This plate closes the top of a drone's centre frame (x forward, y left, in mm), outdoors in dry weather; 1,500 are needed a year. It is screwed with M3 to 6 mm spacers at (-61, ±32.5), (28, ±45), (159, ±69) and (200, ±30), and to a brace at (25, 0) and (150, 0) whose 17 × 6 lug, with a 2.2 mm fillet behind its foot, rises through it at x 63; on each of the last four spacers turns an arm with a 3 mm peg, 2.3 tall and 20 from the pivot, to be stopped at 80° and 0° from the nose in front, 125° and 180° behind. Cover tabs, 10 × 2, enter at x -40 and 12, y ±36, M3 parts sit at (140, ±16), (193, 0) and (207, ±5), electronics on 26 × 18 adhesive pads at (98, 5) and (8, 30), with cables from below, a small battery hangs from a like pad at (-53, -18.5), a rubber socket with a 14 mm foot is glued on top at (-39, 0), and the loads are 450 N upward on the brace and a 10 N knock 451 from a rear pivot.

The knock decides the stops: 10 × 451 / 20 = 226 N on one peg. In a 2.5 mm plate the 2.3 mm peg stays below the top face and bears with 226 / (3 × 2.3) = 33 MPa. I choose phenolic laminate, which costs far less than carbon, and rout it, since every feature is a through cut.

The pegs run in curved slots 3.3 mm wide, whose ends are the stops, so no separate stop pieces are needed. The plate widens round the rear pivots to leave material outside those slots. The lug's opening is 21.4 × 6.2 mm: close on the lug's sides, longer than the lug so that the cutter's corner radii stay clear of it and of the fillet behind it. Three windows with 5 mm corners save mass and let cables through, and they stay clear of the pads and the socket. Screw holes are 3.2 mm.

CAD program (CadQuery, mm):

```python
"""Upper plate."""

import math
import cadquery as cq

SIDES = (-1, 1)  # right, left
WINDOW_R = 5
M3_HOLE = 3.2
FRAME_T = 2.5
SLOT_W, RELIEF_R = 2.2, 1.1  # width of the cover tabs' slots, and corner radius of the lug's opening
TAB_L = 10
FRONT_PIVOT = (200, 30)
FRONT_ANGLE = 80
REAR_PIVOT, REAR_ANGLE = (159, 69), 155
FRONT_FOLD, REAR_FOLD = -FRONT_ANGLE, 180 - REAR_ANGLE  # until the arms lie along the body
REAR_SPREAD = 30  # from REAR_ANGLE, where a rear arm parks, out to its stop at 125°
LOCK_R = 20
LOCK_SLOT = 3.3
UPPER_OUTLINE = [(-68, 36, 4), (-56, 41, 10), (10, 41, 10), (22, 51, 8), (124, 58, 8), (129, 91, 6), (144, 97, 8), (177, 82, 8), (188, 61, 8), (210, 59, 10), (228, 36, 10)]
FRAME_SPACERS = [(x, s * y) for x, y in ((-61, 32.5), (28, 45), FRONT_PIVOT, REAR_PIVOT) for s in SIDES]  # the arms turn on the last four
COVER_X = -14
COVER_Y = 36
COVER_TABS = (-26, 26)
UPPER_WINDOWS = [(-12, 0, 38, 34), (122, 0, 20, 56), (173, 0, 24, 26)]
KEEL_XS = (25, 150)
KEEL_T = 6
KEEL_R = 2.2
KEEL_SCREWS = [(x, 0) for x in KEEL_XS]
BRIDLE_X = 63
LUG_D = 17
TONGUE_SCREWS = [(207, -5), (207, 5)]
DECK_FEET = [(140, -16), (140, 16), (193, 0)]


def around(r, angle, centre=(0, 0)):
    return (centre[0] + r * math.cos(math.radians(angle)), centre[1] + r * math.sin(math.radians(angle)))


def outline(corners, thickness):
    """A plate through corners (x, y, radius)."""
    body = cq.Workplane("XY").polyline([c[:2] for c in corners]).close().extrude(thickness)
    for x, y, r in corners:
        if r:
            body = body.edges("|Z").edges(cq.selectors.NearestToPointSelector((x, y, thickness / 2))).fillet(r)
    return body


def both_halves(half):
    return [(x, -y, r) for x, y, r in half] + half[::-1]


ARMS = [(s, (pivot[0], s * pivot[1]), s * angle, fold)
        for pivot, angle, fold in ((FRONT_PIVOT, FRONT_ANGLE, FRONT_FOLD), (REAR_PIVOT, REAR_ANGLE, REAR_FOLD)) for s in SIDES]
SPREADS = (0, 0, REAR_SPREAD, REAR_SPREAD)
FLIGHT_ANGLES = [angle - side * spread for (side, _, angle, _), spread in zip(ARMS, SPREADS)]


def cut_arc_slot(body, centre, r, start, end, width):
    """A round-ended slot along an arc from angle start to angle end."""
    middle = (start + end) / 2
    ahead = math.copysign(90, end - start)
    inner, outer = r - width / 2, r + width / 2
    return (
        body.moveTo(*around(outer, start, centre))
        .threePointArc(around(outer, middle, centre), around(outer, end, centre))
        .threePointArc(around(width / 2, end + ahead, around(r, end, centre)), around(inner, end, centre))
        .threePointArc(around(inner, middle, centre), around(inner, start, centre))
        .threePointArc(around(width / 2, start - ahead, around(r, start, centre)), around(outer, start, centre))
        .close()
        .cutBlind(FRAME_T)
    )


def window(x, y, length, width, r):
    return (
        cq.Workplane("XY")
        .box(length, width, FRAME_T, centered=(True, True, False))
        .edges("|Z")
        .fillet(r)
        .translate((x, y, 0))
    )


# The outline with the pegs' curved slots, the spacers' and the brace's holes, the cover tabs' slots and the windows
plate = outline(both_halves(UPPER_OUTLINE), FRAME_T)
for (side, pivot, angle, fold), flight in zip(ARMS, FLIGHT_ANGLES):
    plate = cut_arc_slot(plate, pivot, LOCK_R, flight, angle + side * fold, LOCK_SLOT)
plate = (
    plate.pushPoints(FRAME_SPACERS + KEEL_SCREWS + DECK_FEET + TONGUE_SCREWS)
    .circle(M3_HOLE / 2)
    .cutBlind(FRAME_T)
    .pushPoints([(COVER_X + x, s * COVER_Y) for x in COVER_TABS for s in SIDES])
    .slot2D(TAB_L + SLOT_W, SLOT_W)
    .cutBlind(FRAME_T)
)
for x, y, length, width in UPPER_WINDOWS:
    plate = plate.cut(window(x, y, length, width, WINDOW_R))

# for the brace's lug and the fillet, KEEL_R, behind its foot
result = plate.cut(window(BRIDLE_X - KEEL_R / 2, 0, LUG_D + KEEL_R + 2 * RELIEF_R, KEEL_T + 0.2, RELIEF_R))
```
